- Protects the downward camera lens of a small quadcopter from stones and stubble.
- Datum: lens axis, z = 0 on the face of the camera's board, lens pointing to -z.
- Lens: 14 mm across, front at z = -15.5, with domed glass from z = -14 to -15.7. Its square foot is 16 x 16 mm and 4 mm deep.
- View: 130°, to stay clear.
- Board: 33 x 35 mm, with 2.5 mm holes at x = -10.5 and 17.5, y = ±15. The same screws go on into the plate behind and are to clamp guard and board together.
- Ground: z = -24 with the craft standing.
- Load: the craft's weight, 4.5 N, if it settles on a stone.
- Outdoors. One per craft, ten craft a year.

The guard must stand past the lens without entering its view. I end it at z = -17, 1.3 mm beyond the glass and 7 mm off the ground. From the base of the glass, 3 mm further up, a ray at 65° is 3 x 2.14 = 6.4 mm off the axis there. An inner radius of 7.6 mm clears that, and clears the lens barrel by 0.6 mm. Rays that start 0.5 mm deeper in the lens would clear the ring by only 0.1 mm, so a test picture has to confirm the view.

An open ring would not keep small stones or stubble off the glass. A round stone 46 mm across, centred under the 15.2 mm opening, dips 1.3 mm into it and just meets the glass; any smaller one touches the glass before the ring, and a stalk goes straight in. A deeper ring would have to be wider too, to clear the view, so it is no cure. Instead, a flat disc of clear polycarbonate, 20 mm across and 1 mm thick, closes the ring from below. It is cut from sheet as a piece of its own, and the program draws only the printed guard. Neutral-cure silicone of the alkoxy type beds it on the ring's underside: unlike the oxime type, that does not attack polycarbonate, and it can be cut to change a scratched disc.

The disc leaves 6 mm to the ground. At its outer face the ray at 65° is at most 4 x 2.14 = 8.6 mm off the axis, or 9.6 mm if it starts 0.5 mm deeper, so it passes inside the disc's 10 mm radius. The test picture is to be taken through the disc. With the 4.5 N on a stone under its middle, the disc bends by 0.51 x 4.5 x 7.6² / (2300 x 1³) = 0.06 mm, and the glass is 1.3 mm away.

Two pads, 2.6 mm thick, lie over the screw pairs and clamp the board. From each a fork slopes in to the ring, with one more strut beside it. Arches 7 mm wide run between the prongs and stop at the ring. Cut through it, they would let thin stalks in between disc and glass. Only the 0.6 mm round the lens barrel stays open; fine dust can still get in there, and the guard then has to be unscrewed, with its disc, for cleaning.

The prongs lean in 7.5 mm. If a stone under one side of the ring puts the 4.5 N on only two of them, each sees about 17 N mm, or 4.5 MPa. That is low even across printed layers, so PETG from a filament printer will do. It is printed on the pads, with support under the ring.

The part in build123d (millimetres):

```python
"""Lens guard. Clamps the downward camera's board and rings its lens; z = 0 is the board's face."""

from build123d import *

CAMERA_OFFSET = 3.5
CAMERA_HOLE_PITCH = (28, 30)
CAMERA_HOLES = [(CAMERA_OFFSET + i * CAMERA_HOLE_PITCH[0] / 2, j * CAMERA_HOLE_PITCH[1] / 2) for i in (-1, 1) for j in (-1, 1)]
GUARD_PAD, GUARD_DEPTH, GUARD_RING = 2.6, 17, (7.6, 10, 2.4)
BOSS_D = 5
SCREW_CLEARANCE = 2.5
UP = (Align.CENTER, Align.CENTER, Align.MIN)
DOWN = (Align.CENTER, Align.CENTER, Align.MAX)

inner, outer, height = GUARD_RING
side_y = CAMERA_HOLE_PITCH[1] / 2
with BuildPart() as guard:
    with BuildSketch(Plane.XY.offset(-GUARD_DEPTH)):  # ring; a clear disc, 20 x 1, is bedded on its underside
        Circle(outer)
    extrude(amount=height)
    for side in (-1, 1):
        with BuildSketch():
            with Locations((CAMERA_OFFSET, side * side_y)):
                SlotCenterToCenter(CAMERA_HOLE_PITCH[0], BOSS_D)
        extrude(amount=-GUARD_PAD)
        for z, x, y, size in ((-GUARD_PAD, 0, side_y, (11, 3)), (-GUARD_DEPTH, 0, 7.5, (14, 3))):  # fork
            with BuildSketch(Plane.XY.offset(z)):
                with Locations((x, side * y)):
                    Rectangle(*size)
        loft()
        for z, x, y in ((-GUARD_PAD, 12.5, side_y), (-GUARD_DEPTH + 0.6, 6.5, 6.8)):  # strut
            with BuildSketch(Plane.XY.offset(z)):
                with Locations((x, side * y)):
                    Rectangle(2.6, 2.4)
        loft()
    with Locations((0, 0, -GUARD_DEPTH)):
        Cylinder(inner, GUARD_DEPTH, align=UP, mode=Mode.SUBTRACT)
    with BuildSketch(Plane.XZ):  # arches
        with Locations((0, -GUARD_DEPTH)):
            SlotOverall(19, 7, rotation=90)
        with Locations((0, height - GUARD_DEPTH)):  # they stop at the ring, which stays whole
            Rectangle(8, 15, align=(Align.CENTER, Align.MAX), mode=Mode.SUBTRACT)
    extrude(amount=20, both=True, mode=Mode.SUBTRACT)
    with Locations(*CAMERA_HOLES):
        Cylinder(SCREW_CLEARANCE / 2, GUARD_PAD, align=DOWN, mode=Mode.SUBTRACT)

result = guard.part
```
